- Closes the back of a robot's round base, between two removable side covers.
- Datum: the base's vertical axis and the floor; 0° is straight back.
- It rests on seats of radius 196, with M4 threads at ±36°, at heights 38 and 262.
- The foot's top is at 30 and an overhanging ring begins at 270.
- The side covers, also outside radius 198, end at ±43.15°.
- A cable conduit of Ø54 passes straight out at 0°, height 92. It is fitted after the cover.
- A connector box stands behind, from 222 mm off the axis, so the cover stays on during service.
- No load beyond knocks; workshop dust and weld spatter.
- 300 a year.

Nothing loads this cover, so it is 2 mm steel sheet, laser-cut flat with all its holes, rolled to an inside radius of 196 mm and powder coated. No tool is needed for 300 a year.

It spans 86°, which leaves about 0.5 mm to each side cover. Its height runs from 31 to 269.5 mm, so it touches neither the foot nor the ring above. Four 4.5 mm holes take the M4 screws near the corners, 7° from each edge. The conduit's hole is 57 mm, 1.5 mm clear all round. It can be a closed hole, because the conduit is pushed through later. A slot open to one side edge would let the cover turn round the base past the conduit, once a side cover is off, but this cover stays on during service and needs no such way out.

CAD program (build123d, mm):

```python
"""Rear cover."""

from math import cos, radians, sin
from typing import NamedTuple
from build123d import *

HERE, FLIP = Location(), Rot(180, 0, 0)
ACROSS_X = Plane.YZ.location
PITCH = {3: 0.5, 4: 0.7, 5: 0.8, 6: 1, 8: 1.25, 10: 1.5, 12: 1, 20: 1.5}
CLEARANCE = {3: 3.4, 4: 4.5, 5: 5.5, 6: 6.6, 8: 9, 16: 18}
COUNTERBORE = {3: 6, 4: 8, 5: 9.5, 6: 11, 8: 14}


def polar(radius, angle):
    return radius * cos(radians(angle)), radius * sin(radians(angle))


def grid(xs, ys):
    return [(x, y) for x in xs for y in ys]


def both(size, about=0):
    return about - size, about + size


class Holes(NamedTuple):
    """Equal holes along a frame's Z, from mouth to end. Threads are drawn at their major diameter."""

    kind: str
    d: float
    spots: list
    mouth: float
    end: float
    frame: Location = HERE
    through: bool = False
    head: tuple = ()  # a counterbore (diameter, depth) or a countersink (diameter,)

    def places(self):
        return [self.frame * Pos(x, y, self.mouth) * (HERE if self.end < self.mouth else FLIP) for x, y in self.spots]

    def profile(self):
        depth = abs(self.end - self.mouth)
        line = [(self.d, 0), (self.d, -depth)]
        if len(self.head) == 2:
            line[:1] = [(self.head[0], 0), (self.head[0], -self.head[1]), (self.d, -self.head[1])]
        elif self.head:
            line[:1] = [(self.head[0], 0), (self.d, (self.d - self.head[0]) / 2)]
        if self.kind == "tapped" and not self.through:
            line += [(self.d - PITCH[self.d], -depth), (self.d - PITCH[self.d], -depth - 3 * PITCH[self.d])]
        if self.kind == "reamed" and not self.through:
            line += [(self.d - 0.2, -depth), (0, -depth - 0.3 * self.d)]
        return line


def passing(m, spots, mouth, end, frame=HERE, sunk=0, cone=False):
    """Clearance holes for screws, plain, counterbored or countersunk."""
    head = (COUNTERBORE[m], sunk) if sunk else (2.25 * m,) if cone else ()
    return Holes("drilled", CLEARANCE[m], spots, mouth, end, frame, True, head)


def radial(angle, height=0):
    """A frame whose Z points away from the axis at that angle."""
    return Pos(0, 0, height) * Rot(0, 0, angle) * ACROSS_X


def rounded(*corners):
    """A face through corners (x, y) or (x, y, radius)."""
    with BuildSketch() as sketch:
        Polygon(*[c[:2] for c in corners], align=None)
        for x, y, radius in (c for c in corners if len(c) == 3):
            fillet(sketch.vertices().sort_by_distance((x, y, 0))[0], radius)
    return sketch.sketch


def half_section(outside, inside=()):
    """The section to revolve about Z, between two lines of (diameter, z) or (diameter, z, corner radius)."""
    inside = [p for p in inside if p[0]] if inside and not inside[0][0] and not inside[-1][0] else list(inside)
    corners = [(d / 2, *rest) for d, *rest in [*outside, *reversed(inside or [(0, outside[0][1]), (0, outside[-1][1])])]]
    return Plane.XZ * rounded(*[c for c, before in zip(corners, [corners[-1], *corners]) if c[:2] != before[:2]])


def prism(sketch, z0, z1, frame=HERE, mode=Mode.ADD):
    """Extrudes a sketch between two heights of a frame."""
    extrude(frame * Pos(0, 0, min(z0, z1)) * sketch, abs(z1 - z0), mode=mode)


def disc(d, at=(0, 0)):
    with BuildSketch() as sketch:
        with Locations(at):
            Circle(d / 2)
    return sketch.sketch


def cutter(feature):
    with BuildPart() as tool:
        revolve(half_section(feature.profile()[::-1]), Axis.Z)
    return tool.part


def machine(*features):
    """Cuts holes and seats from the piece being built."""
    for feature in features:
        tool = cutter(feature)
        with Locations(*feature.places()):
            add(tool, mode=Mode.SUBTRACT)


FOOT_T = 30
BASE_TOP = 270
CONDUIT_Z = 92
CONDUIT_D = 54
DRUM_D = 396
DRUM_T = 2
REAR_SPAN = 86
DRUM_SEAT = DRUM_D / 2 - DRUM_T
DRUM_Z = FOOT_T + 1, BASE_TOP - 0.5
REAR_SCREWS = both(36)
DRUM_SCREW_Z = (38, 262)


def sector(radii, angles):
    """A piece of a ring, between two angles from +X."""
    with BuildSketch() as sketch:
        with BuildLine():
            arcs = [ThreePointArc(*(polar(r, a) for a in (angles[0], sum(angles) / 2, angles[1]))) for r in radii]
            for end in (0, 1):
                Line(arcs[0] @ end, arcs[1] @ end)
        make_face()
    return sketch.sketch


def drum_shell(span, angles):
    """A rolled shell about +X, with its screw holes."""
    with BuildPart() as shell:
        prism(sector((DRUM_SEAT, DRUM_D / 2), both(span / 2)), *DRUM_Z)
        machine(*[passing(4, [(0, 0)], DRUM_D / 2 + 1, DRUM_SEAT - 1, radial(a, z)) for a, z in grid(angles, DRUM_SCREW_Z)])
    return shell.part


with BuildPart() as cover:
    add(drum_shell(REAR_SPAN, REAR_SCREWS))
    prism(disc(CONDUIT_D + 3), 0, DRUM_D, radial(0, CONDUIT_Z), Mode.SUBTRACT)

result = cover.part
```
